We need the upper side member of a robot chassis frame, 200 a year. It carries the payload and ties five cross members together.

Measure rearward from the centre of the first cross member. All five are 25 mm square, butt against its inner side with tops flush, and are welded there. Their centres lie at 0, 113, 363, 742.5 and 1,151 mm.

Five M6 screws come down from above on its centreline, at 0.5, 286.5, 572.5, 858.5 and 1,144.5 mm. They reach 11.5 mm below its top. A flat skin lies on that top, so nothing may stand proud. There is no access from below once the frame is welded.

Any one screw may press down with 1.5 kN. Skins leave 14 mm beyond the outer cross members' centres, and 14 mm outboard of this member's centreline. It works outdoors and is coated after welding.

Bending between cross members decides the section. The worst screw is the one at 572.5 mm, in the 379.5 mm span: 1.5 kN x 209.5 x 170 / 379.5 = 141 Nm.

I take square tube, 25 x 25 x 1.5 mm in S355. It matches the cross members, so the tops are flush and every joint is a plain butt. With the screw hole taken out, about 720 mm3 of section modulus remains. That gives about 195 MPa against 355 MPa yield.

The wall is too thin to tap for M6, and its underside cannot be reached. The five holes are therefore 9 mm, for rivet nuts, and countersunk to 10.4 mm so that the nuts' heads lie flush under the skin.

The tube is sawn square to 1,176 mm, which ends it level with the outer faces of the first and last cross members. A 4 mm vent is drilled in one side wall, 45 mm from the front.

CAD program (build123d, mm):

```python
"""Top longeron: x runs rearward from its middle, z up.

NOSE_CROSS_Y, TAIL_POST_Y and RAIL_SCREW_Y count rearward from a point 55.5 mm behind the first cross member's centre."""

from build123d import *

TUBE, TUBE_WALL, TUBE_CORNER, VENT_D, VENT_INSET = 25, 1.5, 3, 4, 45
NOSE_CROSS_Y = -55.5
TAIL_POST_Y = 1095.5
FRAME_FRONT, FRAME_REAR = NOSE_CROSS_Y - TUBE / 2, TAIL_POST_Y + TUBE / 2
RIVET_NUT = {5: (7, 12), 6: (9, 14)}  # thread: hole, length
RIVET_NUT_SINK = 0.7
RAIL_SCREW_Y = [-55 + 286 * k for k in range(5)]
Y = Vector(0, 1, 0)
Z = Vector(0, 0, 1)
ON_BASE = (Align.CENTER, Align.CENTER, Align.MIN)


def at(origin, z=Z, x=None):
    """The place with its origin, z axis and x axis as given."""
    return Location(Plane(origin=origin, x_dir=x, z_dir=z))


def drill(points, diameter, along=Z, depth=None):
    """Holes in the part that is being built: through a wall at each point, or blind from it."""
    along = Vector(along).normalized()
    with Locations(*[at(Vector(p) - along * (0 if depth else 12), along) for p in points]):
        Cylinder(diameter / 2, depth or 24, align=ON_BASE, mode=Mode.SUBTRACT)


def frame_tube(length, nuts=(), thread=5):
    """A square tube along x, about its middle, with a vent and with countersunk holes on top for rivet nuts."""
    with BuildPart() as tube:
        with BuildSketch(Plane.YZ):
            RectangleRounded(TUBE, TUBE, TUBE_CORNER)
            RectangleRounded(TUBE - 2 * TUBE_WALL, TUBE - 2 * TUBE_WALL, TUBE_CORNER - TUBE_WALL, mode=Mode.SUBTRACT)
        extrude(amount=length / 2, both=True)
        drill([(VENT_INSET - length / 2, TUBE / 2, 0)], VENT_D, -Y, TUBE / 2)
        if nuts:
            with Locations(*[(x, 0, TUBE / 2) for x in nuts]):
                CounterSinkHole(RIVET_NUT[thread][0] / 2, RIVET_NUT[thread][0] / 2 + RIVET_NUT_SINK, TUBE / 2, 90)
    return tube.part


TOP_SPAN = (FRAME_FRONT, FRAME_REAR)
span = TOP_SPAN
nuts = RAIL_SCREW_Y
thread = 6

result = frame_tube(span[1] - span[0], [s - sum(span) / 2 for s in nuts], thread)
```
